A drone's motor housing grips the end of its arm, a 40 mm carbon tube, between two halves. You have the upper half. Measure x from the rotor's axis toward the arm and z up from the tube's axis.

The tube ends at x = 49. The lower half, part of the motor housing, has M3 threads at x = 77 and 88, y = ±25. The round housing has a radius of 45.5 mm, and above z = 13 a bell of 44 mm radius turns. Between tube end and housing, a rubber bung for the wires sits in a rounded slot, 21 mm wide and 13 mm high, centred on the tube's axis.

Peak thrust is 147 N upward at the rotor. It tries to lift this part off the tube with up to 300 N near the outer end. Spray and rinse water reach it. We build 12,000 a year.

At 12,000 a year a die casting in A380 gives the half shell, flange and lugs in one shot, with only deburring and paint to follow.

The shell is 2.5 mm thick round the tube and reaches out to x = 95. A flange 58 mm wide and 3 mm thick carries four lugs for the screws, which sit near the outer end, where the lift acts. The outer two take most of it: up to 300 × 18 / 11 / 2 = 245 N each if it acts right at x = 95, still little for an M3.

The joint face stops 0.5 mm above the tube's axis, so the screws close the cap on the tube before it can meet the lower half. Toward the motor a 2.3 mm end wall shuts the trough and holds the upper half of the bung's slot. Its outer face follows the housing and stays 2 mm clear of the bell. Two small windows pierce the shell.

The part in FreeCAD (millimetres):

```python
"""Clamp cap. Here x runs away from the arm, so the brief's x = 77 is x = -77."""

import math

import FreeCAD as App
import Part
from FreeCAD import Vector

X = Vector(1, 0, 0)
Z = Vector(0, 0, 1)
BOTH = (1, -1)
SHUT_OFF = 3.5  # where one half of a mould closes on the other
PIN_DRAFT = 0.75
CLEAR = {3: 3.4, 4: 4.5, 5: 5.5}
TUBE_D = 40
POD_D = 91
CLAMP_FROM, CLAMP_D, CLAMP_W, CLAMP_GAP = -95, 45, 58, 0.5
CLAMP_SCREWS, CLAMP_LUG = [(x, 25 * side) for x in (-88, -77) for side in BOTH], 8
CLAMP_WINDOW = ((-69, -51), (13, 18.5))
HARNESS_WAY = (21, 13)
HARNESS_FROM = -52
HARNESS_L = 13


def peg(point, way, d, length, draft=0):
    """A cylinder from a point, which narrows by its draft."""
    if not draft:
        return Part.makeCylinder(d / 2, length, point, way)
    far = d / 2 - length * math.tan(math.radians(draft))
    return Part.makeCone(d / 2, far, length, point, way)


def outline(xs, ys, z, radius):
    """A rectangle with round corners, at a height."""
    left, right = xs[0] + radius, xs[1] - radius
    front, back = ys[0] + radius, ys[1] - radius
    centres = [(right, back), (left, back), (left, front), (right, front)]
    arcs = [
        Part.makeCircle(radius, Vector(x, y, z), Z, 90 * i, 90 * i + 90)
        for i, (x, y) in enumerate(centres)
    ]
    edges = []
    for arc, following in zip(arcs, arcs[1:] + arcs[:1]):
        edges.append(arc)
        start, end = arc.Vertexes[-1].Point, following.Vertexes[0].Point
        if start.distanceToPoint(end) > 1e-6:  # a slot has no straight ends
            edges.append(Part.makeLine(start, end))
    return Part.Wire(edges)


def block(xs, ys, zs, radius, draft):
    """A rectangle with round corners, extruded from the first height to the second."""
    inset = abs(zs[1] - zs[0]) * math.tan(math.radians(draft))
    near = outline(xs, ys, zs[0], radius)
    far = outline(
        (xs[0] + inset, xs[1] - inset),
        (ys[0] + inset, ys[1] - inset),
        zs[1],
        radius - inset,
    )
    return Part.makeLoft([near, far], True, True)


def span(size):
    return -size / 2, size / 2


def harness_way():
    width, height = HARNESS_WAY
    way = block(span(width), span(height), (0, HARNESS_L), height / 2, PIN_DRAFT)
    # x to y, y to z and z to x
    turn = App.Rotation(Vector(1, 1, 1), 120)
    return way.transformed(App.Placement(X * HARNESS_FROM, turn).toMatrix())


def half_clamp():
    """The upper half of the tube clamp, closed toward the motor."""
    trough = peg(X * (CLAMP_FROM + 68), -X, TUBE_D, 70)
    trough = trough.cut(peg(Z * -30, Z, POD_D + 3.6, 60, -1.5))

    # The room above the gap, behind the sloping shut-off
    slope = math.tan(math.radians(SHUT_OFF))
    top, end, side = 30, -30, -40
    room = Part.Face(Part.makePolygon([
        Vector(CLAMP_FROM + CLAMP_GAP * slope, side, CLAMP_GAP),
        Vector(end, side, CLAMP_GAP),
        Vector(end, side, top),
        Vector(CLAMP_FROM + top * slope, side, top),
        Vector(CLAMP_FROM + CLAMP_GAP * slope, side, CLAMP_GAP),
    ])).extrude(Vector(0, -2 * side, 0))
    half = peg(X * (CLAMP_FROM + 61), -X, CLAMP_D, 62).common(room)

    lugs = [block((CLAMP_FROM + 1, -70), span(CLAMP_W), (CLAMP_GAP, 3.5), 4, 2)]
    for x, y in CLAMP_SCREWS:
        lugs.append(peg(Vector(x, y, CLAMP_GAP), Z, 7, CLAMP_LUG - CLAMP_GAP, 2))
    return half.multiFuse(lugs).removeSplitter().cut(trough)


def make_clamp_cap():
    cap = half_clamp()
    cap = cap.cut(peg(Vector(0, 0, 0), Z, POD_D + 0.6, 30, -1.5))
    for x, y in CLAMP_SCREWS:
        cap = cap.cut(peg(Vector(x, y, 0), Z, CLEAR[3] + 0.4, CLAMP_LUG, 1.5))
    for side in BOTH:
        ys = sorted(side * y for y in CLAMP_WINDOW[1])
        cap = cap.cut(block(CLAMP_WINDOW[0], ys, (CLAMP_D / 2, 0), 1.5, 2))
    return cap.cut(harness_way()).removeSplitter()


result = make_clamp_cap()
Part.show(result)
```
